- Closes a mains-powered bench instrument and carries a rocking tray on top.
- Datum: x from centre, y from the front edge, z from the bench.
- Chassis inside it: 266.6 wide, underside z 10, rear wall face y 276.5, end walls up to z 114.5 with 2 mm of squeezed foam above them.
- Bezel in front: 270 wide, z 10 to 118.
- M3 threads in both chassis sides: y 100 and 192, z 18.5.
- Mains switch on the left, 21 wide and 24 high, centred y 239, z 35.5; it is already fitted when the cover comes down.
- Two tray posts on top at x ±82, y 110; 30 N together.
- Protective earth lead from the chassis, with an M4 ring, to the underside of the top at x -45, y 150.
- Posts on the rear wall reach up to z 107.
- Up to 60 W of heat inside; up to 400 ml may be spilt on top.
- 500 a year.

Spilt liquid settles the form: an inverted U whose top has no hole at all. The tray posts can stand on welded studs, which leave the sheet unpierced. An M4 stud welded under the top takes the earth lead, as painted joints can't be trusted to earth the cover. It is laser-cut and folded from 1.52 mm steel, 270 mm wide, or 290 mm over its vent hoods, and 280 mm deep.

At the rear, a 10 mm lip folds down 2 mm clear of the wall, so liquid drips off it. It ends at z 108, just above the posts on the wall.

Heat leaves through 15 upright slots in each side, 12 x 3.5 mm, placed high where warm air gathers. Bare slots would let in liquid that runs down the side, and the left row runs above the mains switch, so part of a 400 ml spill could reach live terminals. Each row therefore has a folded steel hood, open only below, with its upper corners welded shut and a sealing weld along its top and ends. It covers y 129 to 269 and z 94 to 113 and stands 10 mm out, so a spill drips off clear of the side; its opening of about 137 x 8.5 mm is nearly twice the area of the slots, so the heat still leaves. The welded studs for the tray posts and the earth lead are bought parts, which the model leaves out.

A notch 22.7 mm wide, open at the bottom, lets the cover drop over the switch with under 1 mm to spare at the sides and top. The screw holes are 3.8 mm, which allows for the scatter of two folded parts.

The model, in CadQuery:

```python
"""Cover."""

import cadquery as cq

WIDTH, COVER_DEPTH, FLOOR, TOP = 270, 280, 10, 118
DEPTH, LIP = COVER_DEPTH - 3.5, 10  # the rear wall stands in under the cover's drip lip
SHEET = 1.52
BEND = 1.5
VENTS, VENT_PITCH, VENT_FIRST, VENT_Z, VENT_SIZE = 15, 9, 136, 104, (12, 3.5)
HOOD_OUT, HOOD_LONG, HOOD_HIGH, HOOD_Y, HOOD_Z = 10, 140, 19, 129, 94  # over each row of vents
COVER_SCREW_Y, COVER_SCREW_Z = (100, 192), 18.5
SWITCH_Y, SWITCH_Z, SWITCH_CUT = 239, 35.5, (22, 19.2)
M3_CLEAR = 3.4


def block(width, depth, height, origin):
    """Box centred in x, standing on its origin."""
    return cq.Workplane("XY", origin=origin).box(width, depth, height, centered=(True, False, False))


# sheet folded to a U, open below
inside = (
    block(WIDTH - 2 * SHEET, COVER_DEPTH, TOP - FLOOR - SHEET, (0, 0, FLOOR))
    .faces(">Z").edges("|Y").fillet(BEND)
)
cover = (
    block(WIDTH, COVER_DEPTH, TOP - FLOOR, (0, 0, FLOOR))
    .faces(">Z").edges("|Y").fillet(BEND + SHEET)
    .cut(inside)
)

# a lip sheds spills clear of the rear wall
cover = cover.cut(
    cq.Workplane("XY", origin=(0, COVER_DEPTH, TOP))
    .box(WIDTH - 2 * (BEND + SHEET), 2 * (COVER_DEPTH - DEPTH), 2 * SHEET)
)
lip_width = WIDTH - 2 * (BEND + 2 * SHEET)
lip_origin = (0, COVER_DEPTH - LIP, TOP - LIP)
lip_inside = (
    block(lip_width, LIP - SHEET, LIP - SHEET, lip_origin)
    .faces(">Z").edges(">Y").fillet(BEND)
)
lip = (
    block(lip_width, LIP, LIP, lip_origin)
    .faces(">Z").edges(">Y").fillet(BEND + SHEET)
    .cut(lip_inside)
)
cover = cover.union(lip)

vents = (
    cq.Workplane("YZ")
    .pushPoints([(VENT_FIRST + k * VENT_PITCH, VENT_Z) for k in range(VENTS)])
    .slot2D(*VENT_SIZE, angle=90)
    .extrude(WIDTH, both=True)
)
screws = (
    cq.Workplane("YZ")
    .pushPoints([(y, COVER_SCREW_Z) for y in COVER_SCREW_Y])
    .circle(M3_CLEAR / 2 + 0.2)
    .extrude(WIDTH, both=True)
)
cover = cover.cut(vents).cut(screws)

# hoods, open only below, keep spills out of the vents; their top and ends are welded tight
hood_inside = (
    block(WIDTH + 2 * (HOOD_OUT - SHEET), HOOD_LONG - 2 * SHEET, HOOD_HIGH - SHEET, (0, HOOD_Y + SHEET, HOOD_Z))
    .faces("|X").edges(">Z or |Z").fillet(BEND)
)
hoods = (
    block(WIDTH + 2 * HOOD_OUT, HOOD_LONG, HOOD_HIGH, (0, HOOD_Y, HOOD_Z))
    .faces("|X").edges(">Z or |Z").fillet(BEND + SHEET)
    .cut(hood_inside)
    .cut(block(WIDTH, COVER_DEPTH, TOP, (0, 0, 0)))  # leaves only what stands outside the cover
)
cover = cover.union(hoods)

# the notch drops over the mains switch
notch = (
    cq.Workplane("YZ", origin=(0, SWITCH_Y, FLOOR))
    .rect(SWITCH_CUT[1] + 3.5, 2 * (SWITCH_Z - FLOOR) + SWITCH_CUT[0] + 3.5)
    .extrude(-WIDTH)
    .edges("|X").fillet(1)
)

result = cover.cut(notch)
```
